- Keeps a drone's thin fuselage skins in shape just ahead of the joint with the tail cone.
- Datum: centre line at the height of the fuselage's widest point; z up.
- Inside of the skins here: about 70 mm to each side, 56 up and 62 down, a rounded oval. The skins are 1.3 mm ABS and are glued to the frame.
- Space along the fuselage: 4.2 mm, between the end of the keel strip and the tail cone's spigot.
- Leads pass in two groups: tail servos and antenna at z +20 to +25, the pusher motor's supply and signal at z -24, all within 15 mm of the centre.
- Cooling air from 570 mm² of vents in the tail must pass forward.
- The tail bends the joint with up to 24 N m.
- Quantity: 60 a year.

This is a flat piece whose only precise feature is its outline, so I cut it by laser from 3 mm birch plywood. Wood takes epoxy well, is light, and fits the 4.2 mm space.

Under the tail's bending a thin oval tends to flatten. The frame resists that with a rim at least 16 mm wide all round and a 10 mm bar across. The bar lies near the widest line, where it ties the two sides together.

Above and below the bar are two slots, 84 x 31 mm. The upper one passes the servo and antenna leads, the lower one the pusher's. Each has about 2,400 mm² of opening, so the frame doesn't throttle the vents. The rounded ends leave no sharp corner for a crack to start from.

The part in CadQuery (millimetres):

```python
"""Rear frame, drawn flat: x across, y up from the ground under the aircraft, z aft.

The brief's datum, the height of the widest point, lies at y = 272. In the functions, y is the station along the fuselage.
"""

import math
import cadquery as cq

SHEET, BOND_LINE = 1.3, 0.12  # the formed halves, and the epoxy on them
LINING = SHEET + BOND_LINE
FUSELAGE = [
    (-600, 11, 180, 202, 191), (-580, 28, 167, 216, 191), (-540, 53, 149, 235, 193), (-500, 73, 137, 251, 197),
    (-450, 92, 126, 268, 202), (-380, 110, 118, 291, 211), (-300, 122, 117, 315, 221), (-220, 128, 118, 337, 229),
    (-130, 127, 120, 353, 236), (-50, 124, 124, 356, 241), (60, 117, 133, 352, 246), (200, 103, 156, 343, 254),
    (350, 84, 188, 334, 265), (460, 70, 211, 329, 273), (650, 54, 238, 325, 283), (820, 45, 251, 323, 288),
    (930, 41, 257, 322, 290), (1020, 37, 261, 321, 291)]
FUSELAGE_FULL = (2.15, 2.2)  # exponents of the section above and below its widest line
REAR_FRAME_Y = 444
PLY = 3


def between(rows, y):
    """The sizes at y on a smooth curve through the rows."""
    k = max(0, min(len(rows) - 2, sum(row[0] <= y for row in rows) - 1))
    step = rows[k + 1][0] - rows[k][0]
    t = (y - rows[k][0]) / step

    def slope(i, c):
        a, b = rows[max(i - 1, 0)], rows[min(i + 1, len(rows) - 1)]
        return step * (b[c] - a[c]) / (b[0] - a[0])

    return [(1 - t) ** 2 * ((1 + 2 * t) * rows[k][c] + t * slope(k, c)) + t * t * ((3 - 2 * t) * rows[k + 1][c] + (t - 1) * slope(k + 1, c))
            for c in range(1, len(rows[0]))]


def girth(rows, y, inset=0):
    """Half width, bottom, top and widest line at y, at a depth of inset under the skin."""
    here, behind = between(rows, y), between(rows, y + 0.1)
    return [a + way * inset * math.hypot(1, (b - a) / 0.1) for a, b, way in zip(here, behind, (-1, 1, -1, 0))]


def half_oval(y, inset=0, rows=FUSELAGE, full=FUSELAGE_FULL):
    """The +x half of a body's section at y, drawn flat from bottom to top."""
    half, bottom, top, mid = girth(rows, y, inset)
    points = []
    for k in range(13):
        across, up = math.sin(math.pi * k / 12), -math.cos(math.pi * k / 12)
        n = full[up < 0]
        r = (abs(across) ** n + abs(up) ** n) ** (-1 / n)
        points.append(cq.Vector(half * r * across, mid + r * up * (top - mid if up > 0 else mid - bottom)))
    way = cq.Vector(half * math.pi / 12, 0)
    return cq.Edge.makeSpline(points, tangents=[way, -way], parameters=list(range(13)), scale=False)


def frame_outline(y, inset=LINING):
    """A chain of arcs that clears the skins on both faces of a frame, from y aft."""
    centre = cq.Vector(0, girth(FUSELAGE, y)[3])
    faces = [half_oval(face, inset).positions([k / 16 for k in range(17)]) for face in (y, y + PLY)]
    side = [min(pair, key=lambda point: (point - centre).Length) for pair in zip(*faces)]
    points = [(p.x, p.y) for p in side] + [(-p.x, p.y) for p in side[-2:0:-1]]
    outline = cq.Workplane("XY").moveTo(*points[0])
    for k in range(0, 32, 2):
        outline = outline.threePointArc(points[k + 1], points[(k + 2) % 32])
    return outline.close()


result = (
    frame_outline(REAR_FRAME_Y)
    .pushPoints([(0, 290), (0, 249)])
    .slot2D(84, 31)
    .extrude(PLY)
)
```
